A self-driving pallet truck's sensor head is two shells round an 80 mm column. This is the right one; they meet on the middle plane. Zero: column axis and top end; x forward, z up.

- M6 screws into the column's side, each through a steel spacer 8 across and 4 long: z -245, -35.
- Lidar, 65 square, gives off 7 W; its window starts at z 46 and must see over the shell all round.
- Rear camera, body 40 x 38, at z -190. A second, body 56 x 17, looks down to the rear from x -119, z -78.
- Light strip round the front at z -10, its lead on the middle plane.
- Warning lamp, M12: x -42, z -197.
- Antenna, M8, upright: x -60, 78 out, z -48.
- Spot lamp: two M6 at x 2, z -100 and -80; lead at z -120.
- Two rear covers, screws 37 out, z -120 and -3.

Indoors, 150 a year.

The shell needs an outer skin, inner bosses and accurate seats in one piece. Formed sheet can't give the bosses, so it is moulded in ABS, and the mould is a real cost at 150 a year.

Walls are 3.5 mm, with 2 mm radii inside and 5.5 outside to keep them even. The walls draft 1.5 degrees from the middle plane, so the mould opens straight. The openings for lidar and cameras are half notches in the rim. Their sides lean 4 degrees, so that cavity and core close on each other without slides.

The roof ends at z 43, just under the lidar's window. Fourteen slots near the lidar let its heat out. Two bosses bear on the column and take its screws.

An ear carries the antenna outside the flat side, and a hooded visor shelters the downward camera. The holes for the antenna and the rear covers run across the mould's opening, so they are drilled in a jig.

CAD program (FreeCAD, mm):

```python
"""Right sensor shell, drawn as the left one and mirrored. x and y start at the column's axis, but z counts from the floor: the column's top end is at z = 2160."""

import math
import FreeCAD as App
import Part
from FreeCAD import Vector

sin = lambda degrees: math.sin(math.radians(degrees))
cos = lambda degrees: math.cos(math.radians(degrees))
tan = lambda degrees: math.tan(math.radians(degrees))
polar = lambda r, angle, centre=(0, 0): (centre[0] + r * cos(angle), centre[1] + r * sin(angle))
UP = Vector(0, 0, 1)
FRONT = Vector(1, 0, 0)
REAR = Vector(-1, 0, 0)
LEFT = Vector(0, 1, 0)
RIGHT = Vector(0, -1, 0)
CLEAR = {3: 3.4, 4: 4.5, 5: 5.5, 6: 6.6, 8: 9, 10: 11, 12: 13.5}
DRAFT = 1.5
COLUMN_D = 80
HEAD_Y, HEAD_REAR, HEAD_FRONT, HEAD_TOP, HEAD_SCREWS = 56, -108, 58, 2203, (1915, 2125)
LAMP = (-42, 1963)
ANTENNA = (-60, 78, 2112)
SPOT = (2, 108, 2056)
STRIP_Z = 2150
CAMERA_Z = 1970


def outline(points, z=0):
    """A closed outline through (x, y) or (x, y, corner radius), at the height z."""
    spots, ends, edges = [Vector(p[0], p[1], z) for p in points], [], []
    for k, (point, here) in enumerate(zip(points, spots)):
        r = point[2] if len(point) > 2 else 0
        back, on = (spots[k - 1] - here).normalize(), (spots[(k + 1) % len(spots)] - here).normalize()
        half = back.getAngle(on) / 2
        ends.append((here + back * (r / math.tan(half)), here + (back + on).normalize() * (r / math.sin(half) - r), here + on * (r / math.tan(half))) if r else (here,))
    for k, end in enumerate(ends):
        if len(end) == 3:
            edges.append(Part.Arc(*end).toShape())
        following = ends[(k + 1) % len(ends)][0]
        if (following - end[-1]).Length > 1e-6:
            edges.append(Part.LineSegment(end[-1], following).toShape())
    return Part.Wire(edges)


def inside_of(points, inset):
    """The corners of an outline that runs an inset inside the given one."""
    spots, moved = [Vector(p[0], p[1], 0) for p in points], []
    hand = math.copysign(1, sum(a.cross(b).z for a, b in zip(spots, spots[1:] + spots[:1])))
    for k, (point, here) in enumerate(zip(points, spots)):
        a, b = (Vector(0, 0, hand).cross(run.normalize()) for run in (here - spots[k - 1], spots[(k + 1) % len(spots)] - here))
        corner = here + (a + b) * (inset / (1 + a.dot(b)))
        moved.append((corner.x, corner.y, *(max(r - inset * math.copysign(1, hand * a.cross(b).z), 0) for r in point[2:])))
    return moved


def mirrored(half):
    """The points of one half, followed by their mirror images across the x axis."""
    return [*half, *((x, -y, *r) for x, y, *r in half[::-1] if y)]


def frame(origin, x, z):
    """The placement of a plane with the given x direction and normal."""
    return App.Placement(origin, App.Rotation(x, z.cross(x), z, "ZXY"))


def rod(start, way, d, length):
    return Part.makeCylinder(d / 2, length, start, way)


def drafted(plane, points, height, inset=0, r=0):
    """A moulded boss that rises from the plane with draft and a rounded rim; with an inset, the room inside its wall."""
    rise = height - inset
    foot = outline(inside_of(points, inset))
    rim = outline(inside_of(points, inset + rise * tan(DRAFT)), rise)
    boss = Part.makeLoft([foot, rim], True, True)
    if r > inset:
        boss = boss.makeFillet(r - inset, [e for e in boss.Edges if e.CenterOfMass.z > rise - 0.001])
    return boss.transformed(plane.toMatrix())


def drafted_block(start, x, way, low, high, half, height, lean=DRAFT):
    """A sharp-edged block that rises along way with draft; its foot runs from low to high along x, and half to either side."""
    s = height * tan(lean)
    block = Part.makeWedge(low, 0, -half, s - half, low + s, high, height, half, half - s, high - s)
    return block.transformed(frame(start, x, x.cross(way)).toMatrix())


def flared(start, way, d, length):
    """A moulded round that widens with the draft."""
    return Part.makeCone(d / 2, d / 2 + length * tan(DRAFT), length, start, way)


def blend(part, features, r):
    """Rounds the creases where the features meet in a moulded half; those in its parting stay sharp."""
    part = part.removeSplitter()
    old = Part.makeCompound([e for feature in features for e in feature.Edges])
    creases = []
    for e in part.Edges:
        middle = e.valueAt((e.FirstParameter + e.LastParameter) / 2)
        if middle.y > 0.1 and old.distToShape(Part.Vertex(middle))[0] > 0.01:
            creases.append(e)
    return part.makeFillet(r, creases)


SHELL_T = 3.5
CORNER_R, ROOT_R, SHUT_OFF = 2, 1, 4  # inside corners, the roots of bosses, and the lean of the notches in the rim
EDGE_R = CORNER_R + SHELL_T
HEAD_PLAN = mirrored([(HEAD_REAR, 0), (HEAD_REAR + 1.5, HEAD_Y, 10), (HEAD_FRONT - 1.5, HEAD_Y, 48), (HEAD_FRONT, 0)])
CAMERA_X, SHELL_SEAT, SPOT_SCREWS, ANTENNA_HOLE = HEAD_REAR - 12, COLUMN_D / 2 + 4, (4, 24), 8.2
VISOR, REAR_CAMERA, DOWN_CAMERA = [(HEAD_REAR + 12, 2152), (HEAD_REAR - 26, 2094, 7), (HEAD_REAR + 12, 2064)], (40, 38, 35), (56, 17, 22)
VISOR_SLOPE = math.degrees(math.atan2(VISOR[1][1] - VISOR[2][1], VISOR[2][0] - VISOR[1][0]))
VISOR_EYE = polar(19, -VISOR_SLOPE, VISOR[1])
CAMERA_SEATS = [(Vector(CAMERA_X, 0, CAMERA_Z), REAR), (Vector(VISOR_EYE[0], 0, VISOR_EYE[1]), Vector(-sin(VISOR_SLOPE), 0, -cos(VISOR_SLOPE)))]
HATCH_Z = (2040, 2157)
HATCH_SCREW_Y = 37
HATCH_PILOT = 2.3
HEAD_RIDGE = math.degrees(math.atan2(1.5, HEAD_Y))
HEAD_VENT, HEAD_VENTS = (16, 4), [(-76 + 10 * k, z) for k in range(7) for z in (2145, 2167)]
SENSOR_PARTING = frame(Vector(0, 0, 0), REAR, LEFT)


def sensor_shell(inset=0):
    """The left half of the sensor head, from the parting y = 0."""
    parting, on_it = SENSOR_PARTING, lambda points: [(-x, *rest) for x, *rest in points]
    head = Part.Face(outline(inside_of(HEAD_PLAN, inset), 1850)).extrude(UP * (HEAD_TOP - 1840))
    side = drafted(parting, on_it([(HEAD_REAR - 2, 1840), (HEAD_FRONT + 9, 1840), (HEAD_FRONT + 9, HEAD_TOP), (HEAD_REAR - 2, HEAD_TOP, 24)]), HEAD_Y + 9, inset)
    part = blend(head.common(side), [head, side], EDGE_R - inset)  # round the roof

    visor = drafted(parting, on_it(VISOR), 41, inset, EDGE_R)  # visor of the downward camera
    part = blend(part.fuse(visor), [part, visor], CORNER_R)
    camera = drafted(parting, on_it([(x, CAMERA_Z + z, 7) for x, z in ((CAMERA_X, -36), (HEAD_REAR + 20, -36), (HEAD_REAR + 20, 36), (CAMERA_X, 36))]), 38, inset, EDGE_R)
    part = blend(part.fuse(camera), [part, camera], CORNER_R)

    sections = []
    for y, half, deep in ((HEAD_Y - 8, 34, 60), (99 - inset, 22, 30)):  # the ear that carries the antenna
        top, a = ANTENNA[2] + (ANTENNA[1] - y) * tan(DRAFT) - inset / cos(DRAFT), half - inset
        low = top - deep + 2 * inset
        sections.append(outline(on_it([(ANTENNA[0] + i * a, z, r - inset) for i, z, r in ((-1, top, 9), (-1, low, 16), (1, low, 16), (1, top, 9))]), y))
    ear = Part.makeLoft(sections, True, True).transformed(parting.toMatrix())
    part = blend(part.fuse(ear), [part, ear], CORNER_R)
    part = part.makeFillet(EDGE_R - inset, [e for e in part.Edges if e.CenterOfMass.y > 99 - inset - 0.001])

    if not inset:
        above = Part.makeBox(800, 800, 800, Vector(-400, -400, 0))
        above.Placement = App.Placement(Vector(HEAD_REAR, 0, 1928), App.Rotation(UP, Vector(0.42, -0.06, 1)))
        part = part.common(above)
        for z in HEAD_SCREWS:
            part = part.cut(flared(Vector(0, SHELL_SEAT, z), LEFT, 12.5, 20))
    return part


def sensor_notches():
    """The ways through the rim for the lidar, both cameras and the light strip's lead."""
    notches = [drafted_block(Vector(0, 0, HEAD_TOP), REAR, LEFT, -38, 38, 8, 38, SHUT_OFF)]
    for (spot, way), (width, height, _) in zip(CAMERA_SEATS, (REAR_CAMERA, DOWN_CAMERA)):
        notches.append(drafted_block(spot, way, LEFT, -8, 3, height / 2 + 2.5, width / 2 + 0.5, SHUT_OFF))
    notches.append(rod(Vector(HEAD_FRONT - 8, 0, STRIP_Z), FRONT, 5, 60))
    return notches


def vent_outline(x, y, z, r):
    """An upright slot with ends of radius r."""
    a = (HEAD_VENT[0] - HEAD_VENT[1]) / 2
    return Part.Wire([
        Part.Arc(Vector(x + r, y, z + a), Vector(x, y, z + a + r), Vector(x - r, y, z + a)).toShape(),
        Part.LineSegment(Vector(x - r, y, z + a), Vector(x - r, y, z - a)).toShape(),
        Part.Arc(Vector(x - r, y, z - a), Vector(x, y, z - a - r), Vector(x + r, y, z - a)).toShape(),
        Part.LineSegment(Vector(x + r, y, z - a), Vector(x + r, y, z + a)).toShape(),
    ])


def sensor_moulding():
    room = sensor_shell(SHELL_T)
    bosses = [flared(Vector(0, COLUMN_D / 2 - 2, z), LEFT, 19, 20) for z in HEAD_SCREWS]  # bosses that bear on the column
    room = blend(room.cut(bosses), [room, *bosses], ROOT_R)
    for z in HATCH_Z:  # pads for the rear covers' screws
        pad = drafted_block(Vector(HEAD_REAR, HEAD_Y - 1, z), FRONT, RIGHT, 1, 7.5, 4, 24)
        room = blend(room.cut(pad), [room, pad], ROOT_R)

    part = sensor_shell().cut(room)
    part = part.cut(rod(Vector(0, 0, 1850), UP, COLUMN_D, 320))
    for notch in sensor_notches():
        part = part.cut(notch)

    start, depth, r = HEAD_Y - SHELL_T - 1, SHELL_T + 2, HEAD_VENT[1] / 2
    for x, z in HEAD_VENTS:
        vent = Part.makeLoft([vent_outline(x, start, z, r), vent_outline(x, start + depth, z, r - depth * tan(DRAFT))], True, True)
        part = part.cut(vent)
    for (x, z), d in ((LAMP, 12.4), *(((SPOT[0], SPOT[2] + z), CLEAR[6]) for z in SPOT_SCREWS), ((SPOT[0], SPOT[2] - 16), 6), *(((0, z), 8.2) for z in HEAD_SCREWS)):
        part = part.cut(rod(Vector(x, 0, z), LEFT, d, HEAD_Y))
    return part


def make_left_sensor_shell():
    part = sensor_moulding()
    way = Vector(0, sin(DRAFT), cos(DRAFT))
    part = part.cut(rod(Vector(*ANTENNA) - way * (2 * SHELL_T), way, ANTENNA_HOLE, 4 * SHELL_T))
    for z in HATCH_Z:
        start = Vector(HEAD_REAR + HATCH_SCREW_Y * sin(HEAD_RIDGE), HATCH_SCREW_Y * cos(HEAD_RIDGE), z)
        part = part.cut(rod(start, Vector(cos(HEAD_RIDGE), -sin(HEAD_RIDGE), 0), HATCH_PILOT, 3 * SHELL_T))
    return part


result = make_left_sensor_shell().mirror(Vector(0, 0, 0), LEFT)
Part.show(result)
```
